A robot hand picks up wooden blocks and other laboratory objects of up to 0.5 kg between two flat metal fingers. Each finger is a blade 20 mm wide that stands 55 mm clear of the jaw's body, and it needs a soft gripping face at its tip. When the hand is shut, the inner faces of the two blades are still 37 mm apart, yet the gripping faces must meet. The jaws press with 20 N, or 35 N at the limit. Objects may be round or flat and must not slip or be marked. The hand works indoors, and some grease from its drive may get on the fingers. Four pads are needed for the one robot.

Half of the 37 mm gap is 18.5 mm, so each pad is a solid rubber block of that thickness, and the two just touch when the hand shuts. It is as wide as the blade, 20 mm, and covers the last 32 mm toward the tip.

NBR grips well and stands grease. With a friction of 0.5, two pads at 20 N hold 20 N, four times the weight of 0.5 kg. That is for dry pads: a film of grease can bring the friction down to 0.1, and they then hold only 4 N, less than the 4.9 N that 0.5 kg weighs. So grease must be wiped off the pads before the hand lifts. Such a thick pad could feel soft, but half the load shears it by less than 0.1 mm at a shear modulus of 1 MPa.

The front edges at tip and root are cut back by 2 mm, so the pad slides past an object and does not catch on it. That leaves a flat face of 28 x 20 mm, pressed with 0.04 MPa.

The outline is the same across the whole width, so a water jet cuts it from 20 mm rubber sheet with no mould; a laser would char the edges of so thick a sheet. The flat back is left plain for glue.

The part in CadQuery (millimetres):

```python
"""Finger pad, in its place on the open hand: x = 0 is midway between the fingers, z runs toward their tips, and the gripping face is at x = 41."""

import cadquery as cq

stroke, outer_face, blade, blade_wide, tip, pad = 41, 64, 4.5, 20, 152, 32

inner, outer, root = stroke, outer_face - blade, tip - pad

result = (
    cq.Workplane("XZ")
    .polyline([(inner + 2, root), (outer, root), (outer, tip), (inner + 2, tip), (inner, tip - 2), (inner, root + 2)])
    .close()
    .extrude(blade_wide / 2, both=True)
)
```
